We need the ring that joins a robot's base reducer to its turning column. Datum: the turning axis and the column joint; depths run down from there.

- Reducer: a 396 mm band, 37 high, bears at depth 32; its body below is 336. Sixteen M12 screws on a 368 circle reach 21 mm past the band.
- Column: sixteen M12 threads on a 418 circle. Both circles start at 11.25°. A 10 mm dowel sits at radius 211, 135°.
- Base: its top is at depth 102, with a track of radii 165 to 192, floor at 118. A loose block there, top at 100.5, must be pushed by stop faces at ±10.5°, with up to 120 kN.
- A 5 mm zeroing pin enters the stop radially at depth 111, 0°, from radius 190.

Crashes also tilt the joint with 36 kN m. Coolant mist; 400 a year.

The ring has to pass crash loads between two screw circles and carry a stop in one piece, so I cast it in ductile iron from a sand pattern and mill it.

A 396 bore, 32 deep, seats the reducer; below it the bore is 339, which clears the body by 1.5 all round. The underside ends at depth 100, 2 mm above the base. The column's screws come from below, through sixteen bosses with seats at depth 64. In a 36 kN m tilt the worst one sees 2 × 36/(16 × 0.209) = 22 kN, about half an M12's preload.

The stop lug spans radii 170 to 190 and hangs 16 mm down, 2 mm clear of the track's floor. It overlaps the block by 15.5 mm: 120 kN on 20 × 15.5 is 387 MPa, which may mark the face. The root, 66 × 20 mm, is sheared with only 91 MPa.

The model, in CadQuery:

```python
"""A1 ring; A1 is the axis on which the column turns. z runs up from the floor under the robot's base: the column joint is at z = 282, and 0 degrees lies along x."""

import math
import cadquery as cq

STOCK = 3  # on the casting's machined faces; the bosses' seats have half of it
DRAFT = 1.5  # degrees; that of the walls which cores form is left off
LEAD_IN = 1  # the usual chamfer at a seat's mouth; the reducer's seat has half of it
RECESS = 5  # how deep a reducer's carrier sits in its casting
A1_BAND_R, A1_BAND_H, A1_BODY_R, A1_FACE = 198, 37, 168, 112
A1_CASE_SCREWS_R = 184
GAUGE_BORE = 5
BASE_TOP = 180
RING_BOTTOM, RING_TOP, RING_R, RING_NECK_R, RING_BOSS_Z = 182, 282, 223, 199, 218
RING_SCREWS_R, SCREW_COUNT = 209, 16
TRACK_Z = 164
RING_LUG_R = (170, 190)
RING_LUG_HALF = 10.5
A1_GAUGE_Z = 171
DRILL_POINT, HSS_POINT, FLAT = 140, 118, 180

RING_SHELF, RING_BORE_R = BASE_TOP - RECESS + A1_FACE - A1_BAND_H, A1_BODY_R + 1.5
RING_LUG_H = RING_BOTTOM - TRACK_Z - 2
HALF_STEP = 180 / SCREW_COUNT


def spun(corners, degrees=360):
    """Corners (radius, z) turned about z."""
    return cq.Workplane("XZ").polyline(corners).close().revolve(degrees, (0, 0, 0), (0, 1, 0))


def drilled(d, depth, point=DRILL_POINT, above=1):
    """A drill's cut, down from the origin."""
    tip = d / 2 * math.tan(math.radians(FLAT - point) / 2)
    return spun([(0, above), (d / 2, above), (d / 2, -depth), (0, -depth - tip)])


def screw_circle(r, z=0):
    return cq.Workplane("XY", origin=(0, 0, z)).polarArray(r, HALF_STEP, 360, SCREW_COUNT)


# the ring, with the reducer's seat
neck_r = RING_NECK_R - 1 + STOCK / (234 - RING_BOTTOM + STOCK)
top_r = RING_R - 0.8 * STOCK / (RING_TOP + STOCK - 247)
ring = spun([
    (RING_BORE_R, RING_BOTTOM),
    (neck_r, RING_BOTTOM),
    (RING_NECK_R, 234),
    (RING_R - 0.8, 247),
    (top_r, RING_TOP),
    (A1_BAND_R + LEAD_IN / 2, RING_TOP),
    (A1_BAND_R, RING_TOP - LEAD_IN / 2),
    (A1_BAND_R, RING_SHELF),
    (RING_BORE_R, RING_SHELF),
])

# the screws' bosses
boss_bottom = RING_BOSS_Z - 1.5
boss_h = 250 - boss_bottom
inset = boss_h * math.tan(math.radians(DRAFT))
boss_end = cq.Sketch().rect(34 - 2 * inset, 31 - 2 * inset).vertices().fillet(9 - inset)
boss_root = cq.Sketch().rect(34, 31).vertices().fillet(9)
boss = (
    cq.Workplane("XY", origin=(0, 0, boss_bottom))
    .placeSketch(boss_end, boss_root.moved(cq.Location(cq.Vector(0, 0, boss_h))))
    .loft()
    .val()
)
ring = ring.union(screw_circle(204).eachpoint(lambda loc: boss.moved(loc)))

# A1's stop lug
low, cast_bottom = RING_BOTTOM - RING_LUG_H, RING_BOTTOM - STOCK
lug = spun([
    (RING_BORE_R, RING_BOTTOM),
    (RING_BORE_R, cast_bottom),
    (RING_LUG_R[0], cast_bottom),
    (RING_LUG_R[0] + (cast_bottom - low) * math.tan(math.radians(DRAFT)), low),
    (RING_LUG_R[1], low),
    (RING_LUG_R[1], RING_BOTTOM),
], 2 * RING_LUG_HALF).rotate((0, 0, 0), (0, 0, 1), -RING_LUG_HALF)
ring = ring.union(lug)

# it is held by these for milling
clamp_hole = drilled(16, 0, HSS_POINT, 12).union(drilled(6.6, 40)).translate((0, 0, RING_TOP - 8)).val()
ring = ring.cut(cq.Workplane("XY").polarArray(211, 0, 360, 4).eachpoint(lambda loc: clamp_hole.moved(loc)))

# M12 threads for the reducer's case
core = drilled(10.3, 24 + 2.5 * 1.75).translate((0, 0, RING_SHELF)).val()
ring = ring.cut(screw_circle(A1_CASE_SCREWS_R).eachpoint(lambda loc: core.moved(loc)))
ring = ring.cut(screw_circle(A1_CASE_SCREWS_R, RING_SHELF + 1).circle(12 / 2).extrude(-25))

# the ring's own screws
ring = ring.cut(screw_circle(RING_SCREWS_R, RING_BOSS_Z - 1).circle(13.5 / 2).extrude(RING_TOP - RING_BOSS_Z + 2))
# they flute the neck
ring = ring.cut(screw_circle(RING_SCREWS_R, RING_BOSS_Z).circle(24 / 2).extrude(-(RING_BOSS_Z - RING_BOTTOM + 1)))

dowel_angle = math.radians(135)
RING_DOWEL = (211 * math.cos(dowel_angle), 211 * math.sin(dowel_angle), RING_TOP)
ring = ring.cut(drilled(10, 10, HSS_POINT).translate(RING_DOWEL))

gauge_hole = (
    drilled(GAUGE_BORE, 8, HSS_POINT)
    .rotate((0, 0, 0), (0, 1, 0), 90)
    .translate((RING_LUG_R[1], 0, A1_GAUGE_Z))
)
result = ring.cut(gauge_hole)
```
